The right outer wing of a survey drone is an open shell that ends 14 mm short of its full span, and it needs an end piece. At the joint the chord is 199.5 mm. The section rises 19.5 mm above the chord line at 33% of the chord and drops 5.8 mm below it at 17%. At full span the chord is 198 mm.

The two skins are 0.9 mm thick and meet at the leading and trailing edges. Inside the shell, the spar stops 16 mm before the joint. The piece must hold the skins in line, keep rain out and take knocks in a van and against fences. It may not reach beyond the full span. Make it for 150 drones a year.

This is a small, curved piece that gets knocked, so tough sintered PA12 suits it and saves a forming tool. It's painted like the wing.

The outer 14 mm continues the wing's section. A plug reaches 15 mm into the shell, just short of the spar, with a 0.15 mm glue line under each skin, so it lines the skins up as they're bonded. It stops 20 mm ahead of the trailing edge, where the space inside is only about 4 mm high and closing.

The plug's wall is 1 mm, and the hollow runs 5 mm into the tip to save weight. The end face is undercut by about 16° towards the lower skin. That leaves some 3 mm of solid nylon at the bottom and 9 mm at the top, where the tip is widest and hits first.

CAD program (build123d, mm):

```python
"""Wing tip right."""

import math
from functools import cache
from typing import NamedTuple
from build123d import *

SKIN = 0.9
BOND = 0.15
BOOM_Y, BOOM_HALF = 510, 30


class Foil(NamedTuple):
    """A wing section. Each side is a crest (place and height as shares of the chord) that runs out in a straight wedge of that slope."""
    upper: tuple
    lower: tuple
    wedge: float
    flap: float  # chord of the control surface


class Panel(NamedTuple):
    """A flying surface: x aft from its root's leading edge, y along the span, z up toward the upper skin."""
    foil: Foil
    root: float
    tip: float
    sweep: float
    span: float
    spar: float  # share of the chord
    web: float  # the spar's thickness
    cap: float  # of the carbon strips on the web's edges


SPAN = 3500
ROOT_CHORD = 325
TIP_CAP = 14
NOSE_RADIUS = 0.016  # the least, as a share of the chord
WING_FOIL = Foil((0.33, 0.098, 0.2), (0.17, 0.029, 0.025), 70, 55)
OUTER = Panel(WING_FOIL, ROOT_CHORD, 198, 78, SPAN / 2 - BOOM_Y - BOOM_HALF, 0.33, 10, 2)
PLUG = 15
ALONG = Location(Plane.XZ)  # stands it along the aircraft, its thickness toward -y


def edge_and_chord(panel, y):
    return panel.sweep * y / panel.span, panel.root + (panel.tip - panel.root) * y / panel.span


def trailing_sweep(panel):
    return math.atan2(panel.sweep + panel.tip - panel.root, panel.span)


def foil_side(panel, y, side, wall, nose=0.0):
    """One side of a panel's section, from the leading edge aft, a wall inside the skin; nose draws the leading edge forward."""
    edge, chord = edge_and_chord(panel, y)
    place, height, slope = panel.foil.upper if side > 0 else panel.foil.lower
    crest, high, slope, wedge = place * chord, height * chord, slope * math.cos(trailing_sweep(panel)), chord - panel.foil.wedge
    foot, run = SKIN + slope * panel.foil.wedge, wedge - crest
    front = Edge.make_bezier((-nose, 0), (-nose, 0.52 * high), (min(0.4 * crest, 0.4 * high ** 2 / (NOSE_RADIUS * chord)), high), (crest, high))
    back = Edge.make_bezier((crest, high), (crest + 0.35 * run, high), (wedge - 0.3 * run, foot + 0.3 * run * slope), (wedge, foot))
    spots = [(front, k / 10) for k in range(10)] + [(back, k / 8) for k in range(9)]
    points = [e @ t + (e % t).rotate(Axis.Z, -90) * wall for e, t in ((e, t ** 2 if e is front else t) for e, t in spots)]
    points = [Vector(edge + p.X, side * p.Y) for p in points]
    steps = [place * t ** 2 if e is front else place + (0.72 - place) * t for e, t in spots]
    ways = [Vector(0, side) * front.length / place, Vector(1, -side * slope).normalized() * back.length / (0.72 - place)]
    tail = [(edge + chord - max(wall, (wall * math.hypot(1, slope) - SKIN) / slope), 0)] if wall else [(edge + chord, side * SKIN)]
    return [Edge.make_spline(points, ways, parameters=steps, scale=False), Edge.make_line(points[-1], tail[0])]


def foil(panel, y, wall=0.0, nose=0.0):
    """A panel's section at y, drawn flat: aft and up."""
    upper, lower = foil_side(panel, y, 1, wall, nose), foil_side(panel, y, -1, wall, nose)
    a, b = upper[-1] @ 1, lower[-1] @ 1
    return facing_up(Face(Wire(upper + ([Edge.make_line(a, b)] if (a - b).length > 0.01 else []) + lower[::-1])))


def facing_up(face):
    return face if face.normal_at().Z > 0 else -face


@cache
def wing(panel, start, end, wall=0.0):
    """A panel between two stations as one solid, or the room a wall inside it."""
    return Solid.make_loft([Pos(0, y, 0) * ALONG * foil(panel, y, wall).outer_wire() for y in (start, end)], ruled=True)


def slab(x0=-3000, x1=3000, y0=-3000, y1=3000, z0=-3000, z1=3000):
    return Solid.make_box(x1 - x0, y1 - y0, z1 - z0, Plane((x0, y0, z0)))


@cache
def make_wing_tip_right():
    """Closes the panel; its end face is undercut toward the lower skin."""
    joint = OUTER.span - TIP_CAP
    edge, chord = edge_and_chord(OUTER, joint)
    with BuildPart() as tip:
        add(wing(OUTER, joint, OUTER.span))
        add(wing(OUTER, joint - PLUG, joint, SKIN + BOND) & slab(x1=edge + chord - 20))
        add(wing(OUTER, joint - PLUG - 1, joint + 5, SKIN + BOND + 1) & slab(edge + 8, edge + chord - 55), mode=Mode.SUBTRACT)
        with BuildSketch(Plane.YZ):
            Polygon((OUTER.span - 7, -8), (OUTER.span + 1, -8), (OUTER.span + 1, 20), align=None)
        extrude(amount=ROOT_CHORD, mode=Mode.SUBTRACT)
    return tip.part


result = make_wing_tip_right()
```
